A driverless truck must stop when it touches somebody. Its front bumper gives way softly and presses a sensing tube.

Datum: the mounting plate's front face, the ground and the centreline, in mm.

- Plate: 770 wide, from 50 high. The chassis corners run back at 45° to flanks at ±445.
- Tube: 20 in diameter, 148 high, lying on the plate. It bends round both corners on a 76 radius and runs on along the flanks.
- Side bumpers begin 121 behind the plate. They are 1,120 wide overall, from 42 to 200 high, rounded 74 at the top and 60 below.
- The hood's edge is 200 above the ground.
- From 0.3 m/s the truck needs about 80 mm to stop after the tube responds.
- A touch anywhere on the front must reach the tube.
- Forms must be cheap: 40 a year.

Self-skinning polyurethane foam gives a soft core and a closed skin in one pour, and the two-part mould is cheap enough for 40 a year.

At the middle the foam stands 136 mm before the plate, 116 of them in front of the tube. The 80 mm stop uses about two thirds of that, and four fifths of the 100 mm that stand there near the corners; how hard it presses then is to be tested.

The back is hollowed 16 mm deep from 62 to 188 mm height, with a 20 mm deep groove for the tube. The foam therefore stands on the tube and two soft lips, and all round a push bears on the tube without play.

In the corners the chassis alone doesn't back the tube: its 45° line lies up to 15 mm behind it, so a push there would shift the tube before squeezing it, and the truck might stop late. The mounting plate's designer is therefore asked to carry the plate on round both corners as wings of the same 2 mm steel, from 65 to 185 mm high and bent to 66 mm outside radius. They run on along the flanks to 121 mm behind the plate's front face, with their outer faces at ±445, as the chassis's side walls themselves stand 2 mm further in there. A push of 150 N on a corner bends its wing by less than 0.5 mm, so it squeezes the tube at once. The hollow in the foam clears the wings by 3 mm above and below.

The section matches the side bumpers and ends 2 mm before them. The backs of the legs lean 4°, so the mould halves meet at an angle and don't scrape past each other. Each end carries a 16 mm wide welt and a row of moulded stitches.

The part in CadQuery (millimetres):

```python
"""Front bumper.

x runs rearward and is 10 at the mounting plate's front face; y is 0 on the centreline, and z is 0 on the ground.
"""

import math
import cadquery as cq

SKIRT_Z = 200
HALF = 455
BUMPER_Z, BUMPER_Y, BUMPER_NOSE, BUMPER_CORNER, BUMPER_SEAM, BUMPER_END = 42, 560, -126, (-92, 145), 130, 1450
BUMPER_ROUND = (74, 60)
BUMPER_END_R = 96
SHUT_OFF = 4  # the lean of the hidden edges along which the halves of the moulds meet
SEAM_WELT = (16, 2)  # width and height of the band at each end of the front bumper
STITCH, STITCH_STEP, STITCHES = (5, 8), 18, 10  # width and gap of the stitches before it, and the angle from one to the next
TUBE_Z = 148
TUBE_D = 20
TUBE_END = 1366
HOLLOW_Z, HOLLOW_DEEP, HOLLOW_R = (62, 188), 16, 66  # the foam stands on the tube and on two soft lips
BACKING_T = 2
FRONT_X = 20
FRONT_HALF = 385
WALL_Y = 435
WALL_T = 8
WALL_OUT, BACKING_X = WALL_Y + WALL_T, FRONT_X - WALL_T - BACKING_T


def tan(angle):
    return math.tan(math.radians(angle))


def bumper_skin():
    """The outside of all three bumpers, as one solid."""
    foam = (
        cq.Workplane("XY", origin=(0, 0, BUMPER_Z))
        .moveTo(BUMPER_CORNER[0], BUMPER_Y)
        .threePointArc((BUMPER_NOSE, 0), (BUMPER_CORNER[0], -BUMPER_Y))
        .lineTo(BUMPER_END, -BUMPER_Y)
        .lineTo(BUMPER_END, BUMPER_Y)
        .close()
        .extrude(SKIRT_Z - BUMPER_Z)
    )
    foam = foam.edges("|Z").edges("<X").fillet(BUMPER_CORNER[1])
    foam = foam.edges("|Z").edges(">X").fillet(BUMPER_END_R)
    foam = foam.edges(">Z").fillet(BUMPER_ROUND[0])
    foam = foam.edges("<Z").fillet(BUMPER_ROUND[1])

    width, high = SEAM_WELT
    start = BUMPER_SEAM - 1 - width - STITCH[0]
    welt = (
        cq.Workplane("XY", origin=(start, HALF + 8, BUMPER_Z - high))
        .box(STITCH[0] + width, BUMPER_Y + high - HALF - 8, SKIRT_Z - BUMPER_Z + 2 * high, centered=False)
    )
    welt = welt.edges("|X").edges(">Y").edges(">Z").fillet(BUMPER_ROUND[0] + high)
    welt = welt.edges("|X").edges(">Y").edges("<Z").fillet(BUMPER_ROUND[1] + high)
    gaps = (
        cq.Workplane("YZ", origin=(start, BUMPER_Y - BUMPER_ROUND[0], (BUMPER_Z + SKIRT_Z) / 2))
        .polarArray(80, -90, STITCH_STEP, STITCHES + 1, fill=False)
        .rect(40, STITCH[1])
        .extrude(STITCH[0])
    )
    welt = welt.cut(gaps)
    return foam.union(welt).union(welt.mirror("XZ"))


BACK_Y, PLAN_Y, PLAN_X = WALL_OUT + BACKING_T, BUMPER_Y + 100, BUMPER_NOSE - 100
_knee = BACKING_X + BACK_Y - FRONT_HALF
_leg = BUMPER_SEAM - 1
FRONT_BACK = [(BACKING_X, -FRONT_HALF), (_knee, -BACK_Y), (_leg, -BACK_Y - (_leg - _knee) * tan(SHUT_OFF)), (_leg, -PLAN_Y)]
_half = [*FRONT_BACK, (PLAN_X, -PLAN_Y)]
FRONT_SHARE = [*_half, *[(x, -y) for x, y in reversed(_half)]]


def bumper_body():
    """The three as one, with the hollow at their backs, which bears on the sensing tube without play."""
    foam = bumper_skin()
    for (low, high), deep in ((HOLLOW_Z, HOLLOW_DEEP), ((TUBE_Z - TUBE_D / 2, TUBE_Z + TUBE_D / 2), TUBE_D)):
        groove = (
            cq.Workplane("XY", origin=(BACKING_X - deep, 0, low))
            .box(TUBE_END - BACKING_X + deep, 2 * (BACK_Y + deep), high - low, centered=(False, True, False))
            .edges("|Z and <X")
            .fillet(HOLLOW_R + deep)
        )
        foam = foam.cut(groove)
    return foam


share = cq.Workplane("XY").polyline(FRONT_SHARE).close().extrude(2 * SKIRT_Z, both=True)
bumper = bumper_body().intersect(share)

result = bumper
```
